A tin robot's leg has a flat inner plate. This part covers the plate on the outside and makes the leg look solid. It should fit the right and the left leg.

- Plate: 0.6 mm thick and 7.6 mm wide, with its outer face as the datum. Each edge has two notches, 2.5 mm long and 0.45 mm deep, centred 2.8 and 11.4 mm above the foot. The back of the plate can be reached.
- Foot: a 0.2 mm top with a slot 2.5 mm long and 1.0 mm wide, centred 2.6 mm out from the datum. It is open below.
- Height: the torso's lower edge is 14.1 mm above the foot.
- Load: the plate takes a 5 N push on the foot; this part should stiffen it between the notches.
- Coloured and printed on all sides in view, in dry rooms.
- Yearly need: 60,000.

The cover has to close three sides of the plate and hold on to both plate and foot. A channel does this in one piece: 14 mm high, 7.4 mm across and 2.7 mm deep outside. It is cut and folded in a progressive die from 0.2 mm DC01 that is already lacquered, so the print stays flat until the last step.

The 2.7 mm depth puts the outer wall straight above the foot's slot, and a tab from that wall passes through and folds 0.9 mm under the foot. Four more tabs, 2.2 mm wide, pass the notches with 0.15 mm to spare at each end and fold 2.0 mm flat on the back of the plate. Once they are closed, channel and plate form a box.

The corners have a 1.7 mm outside radius, which leaves 1.0 mm of flat wall beside the plate. Front and rear are symmetrical, so one shell fits both legs.

The model, in CadQuery:

```python
"""Leg shell: origin at the foot of its outer face, midway between front and rear, z up, open towards -x.
The datum, the plate's outer face, lies at x = -2.7."""

import cadquery as cq

tin = 0.2  # coloured shells
frame_t = 0.6  # bare leg frame: 5 N across the feet gives 170 MPa in a hip
fold_r = 0.2  # inside a folded tab
tab_w = 2.2
under_lap = 0.9  # flat of the tab under the foot
foot_h = 2.5
leg_top = 16.5
leg_inner, leg_outer = 4.6, 7.9  # from the middle of the robot
leg_depth, leg_corner = 7.4, 1.7
leg_tab_z = (5.3, 13.9)
leg_lap = 2.0
leg_h = leg_top - foot_h
leg_wall = leg_outer - leg_inner - frame_t  # from the outer face to the plate


def tab_r(lap):
    return min(lap - 0.1, tab_w / 2 - 0.1)


def tab(place, t, rise, lap, r=fold_r):
    """A round-ended tab that passes a sheet, rise away, and is folded down on it.
    It rises along the place's x from the outer face of its wall and folds to the place's y."""
    body = (
        cq.Workplane("XY")
        .moveTo(-t, 0)  # rooted in the wall
        .lineTo(rise - r, 0)
        .tangentArcPoint((r + t, r + t))
        .line(0, lap)
        .line(-t, 0)
        .line(0, -lap)
        .tangentArcPoint((-r, -r))
        .lineTo(-t, t)
        .close()
        .extrude(tab_w / 2, both=True)
        .edges("|X and >Y")
        .fillet(tab_r(lap))
    )
    return cq.Workplane(obj=body.val().moved(cq.Location(place)))


inside = (
    cq.Workplane("XY", origin=(-leg_wall, 0, 0))
    .box(leg_wall - tin, leg_depth - 2 * tin, leg_h, centered=(False, True, False))
    .edges("|Z and >X")
    .fillet(leg_corner - tin)
)
shell = (
    cq.Workplane("XY", origin=(-leg_wall, 0, 0))
    .box(leg_wall, leg_depth, leg_h, centered=(False, True, False))
    .edges("|Z and >X")
    .fillet(leg_corner)
    .cut(inside)
)

for z in leg_tab_z:
    place = cq.Plane(origin=(-leg_wall, leg_depth / 2, z - foot_h), xDir=(-1, 0, 0), normal=(0, 0, 1))
    leg_tab = tab(place, tin, frame_t, leg_lap)
    shell = shell.union(leg_tab).union(leg_tab.mirror("XZ"))

under = cq.Plane(origin=(0, 0, 0), xDir=(0, 0, -1), normal=(0, 1, 0))
shell = shell.union(tab(under, tin, tin, under_lap))

result = shell
```
